- Hangs two chain sheaves from the head of a moving mast stage.
- Datum: x outward from the mast's centre, y across, z up from the sheaves' axes.
- Hangs from the underside of a steel ear at z 51, which is 170 mm wide and reaches out to x 92.
- Sheave pins at y ±63: Ø28 shanks, with collars that seat at x 66. The chains run at x 80.
- Each chain pulls down with up to 5.3 kN on both sides of its sheave, so 10.6 kN a pin.
- The stage below has its edge at x 50 and rocks up to 4.6 mm closer; nothing may touch it.
- Two per truck: 1,200 a year.

The chains pull outside the plate, so it bends as well as stretches. Its outer face is at x 66. With 10 mm thickness its middle is at 61, 19 mm from the chains. Two pins give 21.2 kN × 19 mm = 403 N·m. Over the 170 mm width that is 142 MPa, plus 12 MPa of tension, in the section above the pins. I use S355.

The inner face then sits at x 56, which leaves 6 mm to the stage below and still 1.4 mm when that stage rocks. Nothing may stand proud there. The pins are therefore welded from behind in 90° countersinks, 5 mm deep, and the welds are dressed flush.

The blank is laser-cut, 81 mm high, with a straight top edge for the weld to the ear and 15 mm radii on the lower corners. The pin holes are drilled to 28 mm.

The model, in FreeCAD:

```python
"""Sheave plate, laid flat: x runs across, y up from the sheaves' axes, z outward from the outer face (the brief's x 66)."""

import FreeCAD as App
import Part
from FreeCAD import Vector

BACKS = (45, 85, 125, 165)  # back of each stage's channel
SHEAVE_Y = 63
SHEAVE_DROP = 51
SHEAVE_PLATE = 10
SHEAVE_SHANK = 28
WELD_GROOVE = 5

plate = Part.makeBox(
    2 * BACKS[1], SHEAVE_DROP + 30, SHEAVE_PLATE, Vector(-BACKS[1], -30, -SHEAVE_PLATE)
)
lower_corners = [
    edge for edge in plate.Edges if all(abs(v.Y + 30) < 1e-6 for v in edge.Vertexes)
    and abs(edge.Vertexes[0].Z - edge.Vertexes[1].Z) > 1e-6
]
plate = plate.makeFillet(15, lower_corners)

# Shank holes, each with a 90 degree weld groove in the inner face
groove_radius = SHEAVE_SHANK / 2 + WELD_GROOVE
cutters = []
for x in (-SHEAVE_Y, SHEAVE_Y):
    base = Vector(x, 0, -SHEAVE_PLATE)
    cutters.append(Part.makeCylinder(SHEAVE_SHANK / 2, SHEAVE_PLATE, base))
    cutters.append(Part.makeCone(groove_radius, 0, groove_radius, base))

result = plate
for cutter in cutters:
    result = result.cut(cutter)
result = result.removeSplitter()

Part.show(result)
```
